Water enters a small boat's ducted thruster past a fixed motor base 40 mm in diameter, and this piece fairs that base and guides the motor's cable up toward the hull. Measure forward from the base's front face and up from the shaft axis. Two M3 threads lie 13.5 mm to each side. A 10 mm collar turns at 3000 rpm on the axis and its shaft ends 7.2 mm forward. The 7 mm cable leaves the face 12 mm up, bends at 22 mm radius and rises 19 mm forward of the face to a bracket whose underside is 61 mm up. A separate clamp closes on the cable from starboard, above 21 mm, with two 2.9 mm tapping screws at 49 mm up, 8.5 mm fore and aft of the cable. Up to 38 mm the clamp also reaches across behind the cable, between 8 and 1 mm forward of the face. The piece sees water flow and cable tugs only. Six are needed a year.

A round fairing with a cable passage and half a fin growing from it is awkward to machine but simple to print in PA12, and six a year don't pay for a mould.

The cone starts at the base's 40 mm diameter and closes to a tip 38 mm ahead. Inside, a 16.4 mm bore leaves 3.2 mm around the turning collar. Two screw heads sit in deep counterbores 12 mm ahead of the joint.

The fin follows a 14 x 36 mm ellipse and ends 0.5 mm below the bracket. Above 21 mm only its port half belongs to this piece, so the cable is laid in from the side; up to 38 mm the fin's last 7 mm belong to the clamp over their full width. An 8 mm slot, open aft up to 38 mm, gives the cable room to bend. Three half-ribs are cut 0.4 mm smaller in radius than the cable, so that tugs stop here. Holes of 2.3 mm take the clamp's screws.

The model, in build123d:

```python
"""Nose cone. z runs aft, with the base's front face at z = -8; y runs up from the shaft axis, and x to starboard."""

from build123d import *

THRUSTER_DROP = 72  # hull to shaft
HUB_R = 20
BASE_FRONT = -8
NOSE_TIP, NOSE_SCREW_X, NOSE_SEAT_Z = -46, 13.5, -20
LEAD_HOLE, LEAD_SLOT = 7.5, 8
LEAD_D = 7
LEAD_Z = -27
FIN, FIN_TAIL_Z, FIN_SLOT_Y = (14, 36), -16, 38  # fairs the lead from the nose cone to the bracket; below that height its slot is open aft
GRIP_Y, GRIP_RIBS, GRIP_PITCH, GRIP_RIB, GRIP_SQUEEZE = 49, 3, 7, 2, 0.4  # ribs that bite into the lead's jacket
GRIP_SCREW_X, GRIP_SCREW_Z = 4, 8.5
BRACKET = (60, 160, 11)
DOWN = (Align.CENTER, Align.CENTER, Align.MAX)


def rounded_outline(corners, plane=Plane.XY):
    """A polygon through (x, y) or (x, y, radius)."""
    with BuildSketch(plane) as outline:
        Polygon(*[c[:2] for c in corners], align=None)
        for x, y, radius in (c for c in corners if len(c) == 3):
            fillet(outline.vertices().sort_by_distance((x, y, 0))[0], radius)
    return outline.sketch


def half_section(*corners):
    """(radius, z) corners of a piece that is round about z."""
    return rounded_outline(corners, Plane.XZ)


FOOT_PILOT_D = 2.3
GRIP_SEATS = [Location((GRIP_SCREW_X, GRIP_Y, LEAD_Z + way * GRIP_SCREW_Z), (0, 90, 0)) for way in (-1, 1)]
FROM_CORNER = (Align.MIN, Align.MIN, Align.CENTER)
BEHIND_LEAD = (Align.CENTER, Align.MAX, Align.MIN)


def lead_fin(root):
    """The whole fin, from that height to just under the bracket, with the lead's way through it."""
    top = THRUSTER_DROP - BRACKET[2] - 0.5
    with BuildPart() as fin:
        with BuildSketch(Plane.XZ.offset(-top)):
            with Locations((0, LEAD_Z)):
                Ellipse(FIN[0] / 2, FIN[1] / 2)
                Circle(LEAD_HOLE / 2, mode=Mode.SUBTRACT)
        extrude(amount=top - root)
        with Locations(*[Location((0, GRIP_Y + (k - (GRIP_RIBS - 1) / 2) * GRIP_PITCH, LEAD_Z), (90, 0, 0)) for k in range(GRIP_RIBS)]):
            Cylinder(LEAD_SLOT / 2, GRIP_RIB)
            Cylinder(LEAD_D / 2 - GRIP_SQUEEZE, GRIP_RIB, mode=Mode.SUBTRACT)
    return fin.part


def lead_way(end):
    """The room for the lead's bend, from the fin's bore aft to that z."""
    with BuildPart() as way:
        with BuildSketch(Plane.XZ):
            with Locations((0, LEAD_Z)):
                Circle(LEAD_SLOT / 2)
                Rectangle(LEAD_SLOT, end - LEAD_Z, align=(Align.CENTER, Align.MIN))
        extrude(amount=-FIN_SLOT_Y)
    return way.part


with BuildPart() as nose:
    add(lead_fin(0))
    with Locations((0, HUB_R + 1, LEAD_Z)):
        Box(FIN[0], THRUSTER_DROP, 2 * FIN[1], align=FROM_CORNER, mode=Mode.SUBTRACT)  # room for the lead's clamp
    with Locations((0, FIN_SLOT_Y, FIN_TAIL_Z)):
        Box(FIN[0], FIN_SLOT_Y, FIN[1], align=BEHIND_LEAD, mode=Mode.SUBTRACT)
    with Locations(*GRIP_SEATS):
        Hole(FOOT_PILOT_D / 2)
    with BuildSketch(Plane.XZ):
        with BuildLine():
            Polyline((0, NOSE_TIP), (0, BASE_FRONT), (HUB_R, BASE_FRONT), (HUB_R, BASE_FRONT - 6))
            Spline((HUB_R, BASE_FRONT - 6), (15, NOSE_TIP + 14), (0, NOSE_TIP), tangents=((0, -1), (-1, -0.45)))
        make_face()
    revolve(axis=Axis.Z)
    revolve(half_section((0, BASE_FRONT - 20), (8.2, BASE_FRONT - 14), (8.2, BASE_FRONT - 0.5), (8.7, BASE_FRONT), (0, BASE_FRONT)), Axis.Z, mode=Mode.SUBTRACT)  # room for the collar
    with Locations((-NOSE_SCREW_X, 0, NOSE_SEAT_Z), (NOSE_SCREW_X, 0, NOSE_SEAT_Z)):
        Cylinder(6.4 / 2, 30, align=DOWN, mode=Mode.SUBTRACT)
        Cylinder(3.4 / 2, 30, mode=Mode.SUBTRACT)
    add(lead_way(BASE_FRONT), mode=Mode.SUBTRACT)

result = nose.part
```
